Dirt and air pass from a robot's brush chamber into a dust bin that the owner pulls out and pushes back every few days. The joint between them has to hold 5,000 Pa of suction.

On the robot's side is a flat upright ABS face with an opening 80 mm wide and 16 mm high, its corners rounded by 2 mm. The face extends 14 mm beyond the opening at the sides and 9 mm below it. The bin's front has the same opening and arrives square to the face. When it is pushed home, a gap of 1.9 mm remains at the bottom and about 2.2 mm at the top, because the bin's wall is drafted. The latch then lets the bin back by up to 0.5 mm, to a gap of 2.4 mm at the bottom and 2.7 mm at the top.

The seal stays on the robot, and a light push must still latch the bin. 50,000 a year.

The gap varies by 0.3 mm from bottom to top and by another 0.5 mm with the latch's play, and it closes squarely, with no sliding. Soft foam suits that better than a moulded lip: it evens out the difference and needs no mould. It must be closed-cell, because air leaks through open cells, and very soft: at most 10 kPa when squeezed by 30%. On the ring's 1,240 mm² that is about 12 N.

The foam pushes the bin back onto its latch, so the gap there sets the thickness. Foam 3 mm thick would keep only 0.3 to 0.6 mm of squeeze. At the top that is a tenth of the thickness, which the spread of foam and mouldings can use up. So the ring is 3.5 mm thick. The latched bin squeezes it by 0.8 to 1.1 mm, 23 to 31%, so it still presses where the gap is widest without pushing the bin back hard.

The ring is 6 mm wide all round, 92 × 28 mm outside. That is 1.7 times the 3.5 mm, so it doesn't roll over when squeezed, and it stays within the 9 mm of face below the opening. The inside matches the 80 × 16 mm opening, so no edge stands in the airflow to catch fluff.

It is cut from sheet with a steel-rule die. Adhesive on one face holds it to the robot's side, where the bin's comings and goings only press on it.

The part in OpenSCAD (millimetres):

```openscad
// Throat gasket, drawn lying flat: x runs across the robot, y is the height above the floor, z the thickness.

$fn = 96;

THROAT_X = 40;
THROAT_Z = [22, 38];
SEAL_W = 6;
SEAL_T = 3.5;  // the latched bin squeezes it by 0.8 to 1.1
eps = 0.01;

module rect(x0, x1, y0, y1, r) {
    translate([(x0 + x1) / 2, (y0 + y1) / 2])
        offset(r = r)
            square([x1 - x0 - 2 * r, y1 - y0 - 2 * r], center = true);
}

module throat(grow = 0) {
    rect(-THROAT_X - grow, THROAT_X + grow, THROAT_Z[0] - grow, THROAT_Z[1] + grow, 2 + grow);
}

difference() {
    linear_extrude(SEAL_T)
        throat(SEAL_W);
    translate([0, 0, -eps])
        linear_extrude(SEAL_T + 2 * eps)
            throat();
}
```
